On the front of a scrubbing deck, a soft strip keeps spray in while a side brush throws litter toward the rollers from outside.

- Heights count from the floor when the rollers just touch it.
- The strip is bonded to the back of a flat steel carrier, 132 mm long, whose lower edge is 16 mm up.
- The heads of the carrier's hanging pins begin 27 mm up, and the strip must stay below them.
- Litter arrives over the outer 80 mm of the length and must get through. The inner part only holds back water.
- As the rollers' bristles bend and wear, the deck can sink up to 15 mm further, and the strip must give way.
- It wears, and is replaced together with its carrier.
- Wet floor, detergent, grit.
- 300 a year, plus spares.

It must bend as the deck sinks, and survive grit, so I use 3 mm natural rubber. A steel-rule die cuts outline and slits in one stroke, which suits a cheap wearing part.

The strip is 132 mm long and 24 mm high. Its upper 10 mm is bonded to the carrier and ends 1 mm below the pin heads. The lower 14 mm hangs free and stops 2 mm above the floor, so it doesn't drag in light scrubbing.

Thirteen slits, each 2 mm wide and 12 mm deep, divide the outer part into fingers at a 6 mm pitch. Most are 4 mm wide. A piece of litter pushes a few aside and the others stay down. The slits end 2 mm below the carrier's edge, so the bonded band is whole. The inner 53 mm is left uncut to hold back spray.

The part in FreeCAD (millimetres):

```python
"""Flap, drawn flat: x runs outward along it and y up, with the floor at y = 20 when the rollers just touch it. Its fingers let in the litter that the brush in front of it throws."""

import FreeCAD as App
import Part
from FreeCAD import Vector

RUBBER_T = 3
RUBBER_Z = (22, 46)
FLAP_ENDS = (6, 138)
FLAP_SLITS = range(60, 135, 6)
FLAP_SLIT = (2, 24)

blank = Part.makeBox(
    FLAP_ENDS[1] - FLAP_ENDS[0],
    RUBBER_Z[1] - RUBBER_Z[0],
    RUBBER_T,
    Vector(FLAP_ENDS[0], RUBBER_Z[0], 0),
)
slits = [
    Part.makeBox(*FLAP_SLIT, RUBBER_T, Vector(u - FLAP_SLIT[0] / 2, RUBBER_Z[0] - FLAP_SLIT[1] / 2, 0))
    for u in FLAP_SLITS
]

result = blank.cut(slits).removeSplitter()
Part.show(result)
```
